Design the contact that carries one telephone line conductor from a plug to a circuit board. A jack uses three of this length, so 3,000,000 are needed a year. Measure y rearward from the jack's face and heights from the board's top, in mm.

- The plug's blade meets the contact at about y 8.3 and presses it down 1.3 from rest. It must push back with at least 1 N, 750 times.
- A comb guides the tip in a slot 0.6 wide, from y 9.8 to 11.6. The slot's roof rises from 5.5 to 6.35.
- A support grips the contact from y 15.8 to 18.6, centred 0.44 up at its front and rising 3 degrees rearward.
- It is soldered in a 0.8 hole at y 19.7, through a 1.6 board, with 1 free beneath.
- The board is open below the contact as far as y 14.8. Nothing may come ahead of y 1.1.
- Neighbours stand 1.02 away. Current is 1.5 A.

At 1.02 pitch, round 0.5 wire leaves 0.52 of air between neighbours and has no cut edge to scrape the plug. Phosphor bronze in spring temper conducts and springs; gold plating protects the wiping surface.

A straight arm from the support couldn't reach the comb's slope, so the wire runs forward as a leg, turns back through a bend of R1, and rises at 25 degrees as an arm 9.7 long. Its tip ends at y 10.9, inside the comb.

All three lengths flex. Together they give 403 mm³ / 337 N·mm² = 1.2 mm/N, so 1.3 of press makes about 1.1 N. Stress where the support begins is 1.1 x 7.5 / 0.0123 = 670 MPa, against a yield near 800. The force has little margin over 1 N and needs testing.

A second R1 bend turns the tail down through the board, 0.8 beyond its underside. A wire former makes both bends easily at that radius.

CAD program (OpenSCAD, mm):

```openscad
/* Short contact spring.

Origin: the centre of the return bend, at y 2.55 and 0.75 above the board's top.
BOARD_Z, BOARD_TOP, BEND_Z and leg_z are heights from a level 2.9 below the board's top. */

$fn = 96;

BOARD_T = 1.6;
BOARD_Z = 1.3;
BOARD_TOP = BOARD_Z + BOARD_T;
TAIL_L = BOARD_T + 0.8;
WIRE = 0.5;
SLOPE = 25;
ARM_L = 9.7;
BEND_R = 1;  // the return bend
BEND_Y = 2.55;
BEND_Z = 3.65;
LEG_SLOPE = 3;  // the leg rises toward its tail
SHORT_TAIL_Y = 19.7;
eps = 0.01;

// The height of a spring's leg, at its centre.
function leg_z(y) =
    BEND_Z - BEND_R / cos(LEG_SLOPE) + (y - BEND_Y) * tan(LEG_SLOPE);

// The straight lengths of a spring's tail and leg.
function spring_runs(tail_y) =
    let (
        setback = BEND_R * tan((90 + LEG_SLOPE) / 2),
        leg = (tail_y - BEND_Y - BEND_R * sin(LEG_SLOPE)) / cos(LEG_SLOPE)
    )
    [leg_z(tail_y) - (BOARD_TOP - TAIL_L) - setback, leg - setback];

// The point at an angle on a bend of the wire's centreline.
function on_bend(center, angle) =
    center + BEND_R * [cos(angle), sin(angle)];

// A straight run of wire from the end of a bend, rooted eps inside the bend.
module run(from, angle, length) {
    translate(from)
        rotate(angle)
            rotate([0, 90, 0])
                translate([0, 0, -eps])
                    cylinder(d = WIRE, h = length + eps);
}

// A bend of the wire between two angles.
module wire_bend(center, from, to) {
    translate(center)
        rotate(from)
            rotate_extrude(angle = to - from)
                translate([BEND_R, 0])
                    circle(d = WIRE);
}

tail_y = SHORT_TAIL_Y;

runs = spring_runs(tail_y);
tail_l = runs[0];
leg_l = runs[1];
start = [tail_y - BEND_Y, BOARD_TOP - TAIL_L - BEND_Z];
knee = [start[0] - BEND_R, start[1] + tail_l];
bend = [0, 0];

// The wire is laid out in y and z.
rotate([90, 0, 90])
    union() {
        run(on_bend(knee, 0), -90, tail_l);
        wire_bend(knee, 0, 90 + LEG_SLOPE);
        run(on_bend(knee, 90 + LEG_SLOPE), 180 + LEG_SLOPE, leg_l + eps);
        wire_bend(bend, 90 + SLOPE, 270 + LEG_SLOPE);
        run(on_bend(bend, 90 + SLOPE), SLOPE, ARM_L);
    }
```
